A small toothed belt runs in an open room on the side of a robot's wrist, and this part keeps grinding dust and fingers out of it. The casting's flat face is 78 mm wide near the top, narrows evenly to 74 mm at the foot and is 138 mm high, with a slightly peaked top. The room in it is 50 mm wide and 114 mm long, with a bulge for an idler that reaches 28 mm from the centre line. Nothing presses on the part except knocks from workpieces, but it adds to the width of a wrist that enters machines. Staff take it off to set or change the belt. One for each of 150 robots a year.

Since the belt lies wholly below the casting's face, a flat plate is enough. I cut it by laser from 5052 sheet, which needs no tool at this volume. At 3 mm it spans the 50 mm room stiffly enough for knocks and adds little to the wrist's width.

The outline follows the casting 0.5 mm inside its edge, so a small mismatch does not leave a sharp lip. Six 4.5 mm holes for M4 screws stand in two rows, 31 mm from the centre line, where the rim beside the room has metal for threads. Three on each side hold the long edges down against dust. The holes are plain, so low button heads can be used and the plate needs no countersinking.

The part in CadQuery (millimetres):

```python
"""Yoke cover."""

import cadquery as cq

M4_CLEAR = 4.5  # ISO 4762: clearance hole
YOKE_HALF = 39
YOKE_LOW = -99
COVER_T = 3
GAP = 0.5

YOKE_OUTLINE = [(-YOKE_HALF + 2, YOKE_LOW), (YOKE_HALF - 2, YOKE_LOW), (YOKE_HALF, 30), (0, 42), (-YOKE_HALF, 30)]
COVER_HOLES = [(x, z) for x in (-31, 31) for z in (25, -27, -88)]

cover = (
    cq.Workplane("XY")
    .polyline(YOKE_OUTLINE)
    .close()
    .offset2D(-GAP)
    .extrude(COVER_T)
    .edges("|Z except (<Y or >Y)")
    .fillet(9 - GAP)
    .edges("|Z and >Y")
    .fillet(60 - GAP)
    .edges("|Z and <Y")
    .fillet(5 - GAP)
    .faces(">Z")
    .workplane(origin=(0, 0, 0))
    .pushPoints(COVER_HOLES)
    .hole(M4_CLEAR)
)

result = cover
```
